This cover closes a 20 mm bore air cylinder at the rear and bolts it to the machine. Measure from the face on the barrel, z outward, seen from behind, y up.

- 12 mm thick; enters the H8 bore by 2.2 mm, sealed by an 18×1 O-ring.
- M8 screws at (−11, 11) and (11, −11), heads 10.5×7, sunk. They are hollow, with two of the machine's four M5 threads inside.
- Customer's side: M5 threads at the other two corners under 9 mm sleeve seats, and a 9 H9 recess on the axis, all 2.1 mm deep.
- Cushion ring 16.3×13×3 with a 17×0.7 bead behind. The piston's 2 mm boss meets it 1.1 mm before metal touches. Peak 1.6 kN.
- The piston's nut, 11.6 mm over corners, and its stud reach z = 5.7 at rest.
- M5 port on top at z = 6.
- T-slots left, right and below: mouth 5.5, inside 6.9, floor 11.75, lips 15.4 from the axis.

10 bar, 15 at proof; 5,000 yearly.

A slice of solid extruded 6061-T6 brings the outline and slots with it. Turning adds the spigot and cushion seat, and the piece is anodised.

The cushion's floor lies at 3 + 2 − 2.2 − 1.1 = 1.7 mm, so the boss lands with the full 1.1 mm left. Behind it a room 13 mm wide reaches z = 7.5. With the cushion fully squeezed the stud is still 7.5 − 5.7 − 1.1 = 0.7 mm clear. The web to the centring recess is 2.4 mm; at 15 bar it bends at about 0.75 × 1.5 × (6.5 / 2.4)² = 8 MPa.

The port sits 2.6 mm off centre, away from the upper screw's seat, and a 2 mm drilling takes its air into the nut's room. That leaves 11 − 2.5 − 2.6 − 2.5 = 3.4 mm between the port's thread and the mounting thread. The mounting threads are 9.9 mm long, about twice their diameter.

The model, in CadQuery:

```python
"""Rear cover."""

import math
import cadquery as cq

BORE = 20
SIDE = 35.5  # across the cover
COVER_T = 12
MOUNT_PITCH = 22  # ISO 21287 mounting square
LEAD_IN = 0.3
PITCH = {4: 0.7, 5: 0.8, 6: 1, 8: 1}  # M8 is the fine thread M8 x 1
CORE = {d: round(d - p, 1) for d, p in PITCH.items()}  # tap drills
POINT = math.tan(math.radians(20))  # length of a 140 degree drill point for each mm of radius
FLANK_R = 12.5  # the sides lean in above and below the mounting holes
FLANK_ANGLE = 28
CORNER_R = 1
COVER_EDGE = 0.2
SLOT_ANGLES = (0, 180, 270)
SLOT_MOUTH = 5.5
SLOT_W = 6.9
SLOT_FLOOR = SIDE / 2 - 6
SLOT_LIP = SIDE / 2 - 2.35
SLOT_FLOOR_R = 0.8
SLOT_R = 0.4
SLOT_LIP_R = 0.25
MOUNTS = [(x * MOUNT_PITCH / 2, y * MOUNT_PITCH / 2) for x, y in ((1, 1), (-1, 1), (-1, -1), (1, -1))]
REAR_SCREWS = MOUNTS[1::2]  # on the diagonal that is clear of the port
REAR_THREADS = MOUNTS[0::2]  # tapped in the rear cover itself
MOUNT_THREAD = 5
CENTRING_D = 9  # H9 in the rear face
SLEEVE_SEAT_D = CENTRING_D + 0.03  # F9 over each mounting thread, for a centring sleeve
CENTRING_DEPTH = 2.1
SCREW_HEAD_H = 7
SCREW_SEAT_D = 11
SCREW_SEAT_DEPTH = SCREW_HEAD_H + 0.1
SCREW_HOLE_D = 8.5
SPIGOT_D = BORE - 0.04
SPIGOT_L = 2.2
SPIGOT_EDGE = 0.2
CORD = 1  # of all O-rings
GLAND_DEPTH = 0.78 * CORD
GLAND_W = 1.3 * CORD
GLAND_FROM = 0.2  # from the cover's face
ROOM_D = 13  # air room inside the cushion
NUT_ROOM_END = 7.5  # from the rear cover's inner face
PORT_THREAD = 5  # M5 air port
PORT_FROM_END = 6
PORT_Z = COVER_T - PORT_FROM_END
PORT_OFFSET = 2.6
PORT_MOUTH_D = 5.3
PORT_THREAD_L = 4.5 + 2.5 * PITCH[PORT_THREAD]  # the full thread of ISO 16030 and the tap's lead
PORT_DRILL_L = PORT_THREAD_L + 1.5
DUCT_D = 2  # down from each port
REAR_DUCT_L = 13
CUSHION_D = 16.3
CUSHION_T = 3
CUSHION_TRAVEL = 1.1  # from the piston to the spigot as the cushion is touched
CUSHION_BEAD_D = 17  # snaps behind the seat's lip
CUSHION_BEAD_T = 0.7
CUSHION_SEAT_D = CUSHION_D + 0.1
UNDERCUT_D = CUSHION_BEAD_D + 0.1
UNDERCUT_W = CUSHION_BEAD_T + 0.1
CAP_BOSS_L = 2
REAR_FLOOR = CUSHION_T + CAP_BOSS_L - SPIGOT_L - CUSHION_TRAVEL  # of the cushion seat


def outline_corners():
    """Corners (x, y, radius) of the outline with its three sensor slots, anticlockwise."""
    half, lean = SIDE / 2, math.radians(FLANK_ANGLE)
    knee = MOUNT_PITCH / 2 + FLANK_R * math.tan(lean / 2)
    flank = [(half, knee, FLANK_R), (half - (half - knee) * math.tan(lean), half, CORNER_R)]
    slot = [(SLOT_FLOOR, SLOT_W / 2, SLOT_FLOOR_R), (SLOT_LIP, SLOT_W / 2, SLOT_R), (SLOT_LIP, SLOT_MOUTH / 2, SLOT_LIP_R), (half, SLOT_MOUTH / 2, SLOT_R)]
    corners = [(sx * x, sy * y, r) for x, y, r in flank for sx in (1, -1) for sy in (1, -1)]
    order = [math.atan2(y, x) % math.tau for x, y, _ in corners]
    for angle in map(math.radians, SLOT_ANGLES):
        c, s = round(math.cos(angle)), round(math.sin(angle))
        for x, y, r in [(x, -y, r) for x, y, r in slot[::-1]] + slot:
            corners.append((c * x - s * y, s * x + c * y, r))
            order.append(angle)
    return [corner for _, corner in sorted(zip(order, corners), key=lambda pair: pair[0])]


def outline():
    """The closed outline, each corner rounded to its radius."""
    corners = outline_corners()
    points = [cq.Vector(x, y) for x, y, _ in corners]
    section = cq.Workplane("XY")
    for i, (_, _, r) in enumerate(corners):
        corner = points[i]
        back = (points[i - 1] - corner).normalized()
        ahead = (points[(i + 1) % len(points)] - corner).normalized()
        angle = back.getAngle(ahead) / 2
        start = corner + back * (r / math.tan(angle))
        middle = corner + (back + ahead).normalized() * (r / math.sin(angle) - r)
        end = corner + ahead * (r / math.tan(angle))
        section = section.lineTo(start.x, start.y) if i else section.moveTo(start.x, start.y)
        section = section.threePointArc((middle.x, middle.y), (end.x, end.y))
    return section.close()


def turned(points, plane="XZ", origin=(0, 0, 0)):
    """A round piece through (diameter, height) points, about the plane's upright axis."""
    return cq.Workplane(plane, origin=origin).polyline([(d / 2, h) for d, h in points]).close().revolve(360, (0, 0, 0), (0, 1, 0))


def rims(part, d, z):
    """The circular edges of that diameter at that height."""
    return part.edges("%CIRCLE").filter(lambda e: abs(2 * e.radius() - d) < 1e-3 and abs(e.Center().z - z) < 1e-3)


# z = 0 is the face on the barrel; the spigot points to -z
cover = outline().extrude(COVER_T).faces("|Z").edges().chamfer(COVER_EDGE)

# spigot with its O-ring groove and the cushion's seat
gland_d = BORE - 2 * GLAND_DEPTH
spigot = turned([
    (0, 0),
    (SPIGOT_D, 0),
    (SPIGOT_D, -GLAND_FROM),
    (gland_d, -GLAND_FROM),
    (gland_d, -GLAND_FROM - GLAND_W),
    (SPIGOT_D, -GLAND_FROM - GLAND_W),
    (SPIGOT_D, -SPIGOT_L + SPIGOT_EDGE),
    (SPIGOT_D - 2 * SPIGOT_EDGE, -SPIGOT_L),
    (0, -SPIGOT_L),
])
cushion_seat = turned([
    (0, -SPIGOT_L),
    (CUSHION_SEAT_D + 2 * LEAD_IN, -SPIGOT_L),
    (CUSHION_SEAT_D, -SPIGOT_L + LEAD_IN),
    (CUSHION_SEAT_D, REAR_FLOOR - UNDERCUT_W),
    (UNDERCUT_D, REAR_FLOOR - UNDERCUT_W),
    (UNDERCUT_D, REAR_FLOOR),
    (0, REAR_FLOOR),
])
cover = cover.union(spigot).cut(cushion_seat)

# seats of the cover screws
cover = (
    cover.faces(">Z").workplane(origin=(0, 0, COVER_T))
    .pushPoints(REAR_SCREWS)
    .cboreHole(SCREW_HOLE_D, SCREW_SEAT_D, SCREW_SEAT_DEPTH)
)
cover = rims(cover, SCREW_SEAT_D, COVER_T).chamfer(LEAD_IN)

# M5 port and its duct
core_d = CORE[PORT_THREAD]
port = turned(
    [
        (0, 0),
        (PORT_MOUTH_D, 0),
        (PORT_THREAD, -(PORT_MOUTH_D - PORT_THREAD) / 2),
        (PORT_THREAD, -PORT_THREAD_L),
        (core_d, -PORT_THREAD_L),
        (core_d, -PORT_DRILL_L),
        (DUCT_D, -PORT_DRILL_L - (core_d - DUCT_D) / 2 * POINT),
        (DUCT_D, -REAR_DUCT_L),
        (0, -REAR_DUCT_L - DUCT_D / 2 * POINT),
    ],
    plane="XY",
    origin=(PORT_OFFSET, SIDE / 2, PORT_Z),
)
cover = cover.cut(port)

cover = cover.cut(cq.Workplane("XY").circle(ROOM_D / 2).extrude(NUT_ROOM_END))

# ISO 21287 centring recess
cover = cover.faces(">Z").workplane(origin=(0, 0, COVER_T)).hole(CENTRING_D, CENTRING_DEPTH)

# ISO 21287 mounting threads with their sleeve seats
cover = (
    cover.faces(">Z").workplane(origin=(0, 0, COVER_T))
    .pushPoints(REAR_THREADS)
    .cboreHole(MOUNT_THREAD, SLEEVE_SEAT_D, CENTRING_DEPTH)
)
cover = rims(cover, CENTRING_D, COVER_T).add(rims(cover, SLEEVE_SEAT_D, COVER_T)).chamfer(LEAD_IN)

result = cover
```
